- Job: join two neighbouring walls of a harvest robot's bin, so that the side walls help to carry the load.
- The bin is folded from 1 mm stainless steel 304. Its walls meet at 90 degrees with an open seam, where a wall's sheet stops up to 3.6 mm short of the inside corner.
- Heights from the underside of the bin's floor: the floor's bend ends at 2 mm, and a folded hem hangs down inside to 130.5 mm.
- The end walls have windows that begin 15 mm from the inside corner.
- One side wall carries the battery's tray on M4 button screws, 14 mm from the inside corners and 27 and 70 mm up. Their 7.6 mm heads are inside the bin, their holes are 4.5 mm.
- One end wall is screwed to the frame with M3 button screws, 6.5 mm from the inside corners and 134.5 mm up. Their 5.7 mm heads are inside too.
- Load: 3 kg of vegetables in the bin and a 1.4 kg battery hung on the outside of one side wall, jolted over soil.
- Wet leaves, mud and rinsing. Crop and hands touch the inside.
- 80 a year.

The open seam needs a tie along its height, so I make a plain angle that sits inside the corner. It is 1 mm stainless steel 304, the same as the bin, so it spot-welds well and doesn't set up corrosion between unlike metals.

Each leg is 9.5 mm wide. With a 2 mm outer bend radius, that leaves 7.5 mm of flat, at least 5.9 mm of it on the wall's sheet for the welds, and the leg ends 5.5 mm short of the window. The screws' heads on the battery's wall set this width: a 10 mm leg would end only 0.2 mm short of them, and a screw can shift 0.25 mm in its hole. At 9.5 mm the gap is 0.7 mm. The angle runs from 4 to 129 mm above the bin's underside. This clears the floor's bend by 2 mm and the hem by 1.5 mm, so it lies flat against both walls.

It is laser-cut and folded once. The cut leaves sharp edges where hands reach in, so I have all edges deburred before it is welded in. It needs no holes, and either end can go up.

The part in CadQuery (millimetres):

```python
"""Bin corner. Welded into each corner, so that the side walls carry the load.

z = 0 is its lower end, 4 mm above the underside of the bin's floor.
"""

import cadquery as cq

SKIN = 1  # sheet thickness, the same as the bin's
CORNER_LEG, CORNER_Z = 9.5, (4, 129)  # the legs clear the heads of the battery tray's screws

BEND = SKIN + SKIN  # outside radius of the bend; the inside radius is SKIN

# All edges are deburred: hands reach into the bin
corner = (
    cq.Workplane("XY")
    .moveTo(0, CORNER_LEG)
    .lineTo(0, BEND)
    .tangentArcPoint((BEND, 0), relative=False)
    .lineTo(CORNER_LEG, 0)
    .lineTo(CORNER_LEG, SKIN)
    .lineTo(BEND, SKIN)
    .tangentArcPoint((SKIN, BEND), relative=False)
    .lineTo(SKIN, CORNER_LEG)
    .close()
    .extrude(CORNER_Z[1] - CORNER_Z[0])
)

result = corner
```
